Cells in a solar module stand in rows with 1.5 mm between them, and this conductor takes current from the front of one cell to the back of the next. Each cell is 182 mm wide, 0.18 mm thick and 91 mm long in the conductor's direction; ten conductors side by side share its 6.45 A, and their width shades the front. Film leaves 0.41 mm between either face of a cell and the glass or sheet beyond it, the sealed stack sees -40 to +85 °C for 25 years, and 480 million conductors are needed a year.

With ten side by side, each conductor carries 0.645 A across the gap. I use round copper ETP wire of 0.3 mm, tinned so that it solders readily, and crank and cut it straight from the spool.

Ten wires shade 3 mm of the 182 mm cell, or 1.6%. Even with the full current along its whole 175.5 mm, a wire would lose only 0.645² x 43 mΩ = 18 mW. The diameter also leaves 0.11 mm of film over the wire; at 0.4 mm only 0.01 mm would remain.

The crank rises 0.18 + 0.3 = 0.48 mm, so both runs lie flat on their cells. At 25°, with 1 mm bends, it takes 1.47 mm of the 1.5 mm gap, and the bends stay off the cells' edges. Each run follows its cell for 87 mm and stops 4 mm short of the far edge.

The model, in CadQuery:

```python
"""Link wire."""

from math import cos, radians, sin, tan
import cadquery as cq

CELL_T = 0.18
ROW_GAP = 1.5
WIRE_D = 0.3
WIRE_RUN = 87
CRANK_ANGLE, CRANK_R, CRANK_RISE = 25, 1, CELL_T + WIRE_D  # from a cell's front to the next one's back


def wire_path(front_run):
    """(y, z) of a wire that comes along the cells' front and cranks to their back in the gap at y = 0."""
    crank = CRANK_RISE / tan(radians(CRANK_ANGLE)) / 2
    return [(-front_run - ROW_GAP / 2, 0), (-crank, 0), (crank, CRANK_RISE), (WIRE_RUN + ROW_GAP / 2, CRANK_RISE)]


front_run = WIRE_RUN

path = wire_path(front_run)
start, low, high, end = path

# each bend starts and ends one tangent length from its corner
tangent = CRANK_R * tan(radians(CRANK_ANGLE) / 2)
dy, dz = tangent * cos(radians(CRANK_ANGLE)), tangent * sin(radians(CRANK_ANGLE))

centre_line = (
    cq.Workplane("YZ")
    .moveTo(*start)
    .lineTo(low[0] - tangent, low[1])
    .tangentArcPoint((low[0] + dy, low[1] + dz), relative=False)
    .lineTo(high[0] - dy, high[1] - dz)
    .tangentArcPoint((high[0] + tangent, high[1]), relative=False)
    .lineTo(*end)
    .wire()
)

wire = cq.Workplane("XZ", origin=(0, start[0], 0)).circle(WIRE_D / 2).sweep(centre_line)

result = wire
```
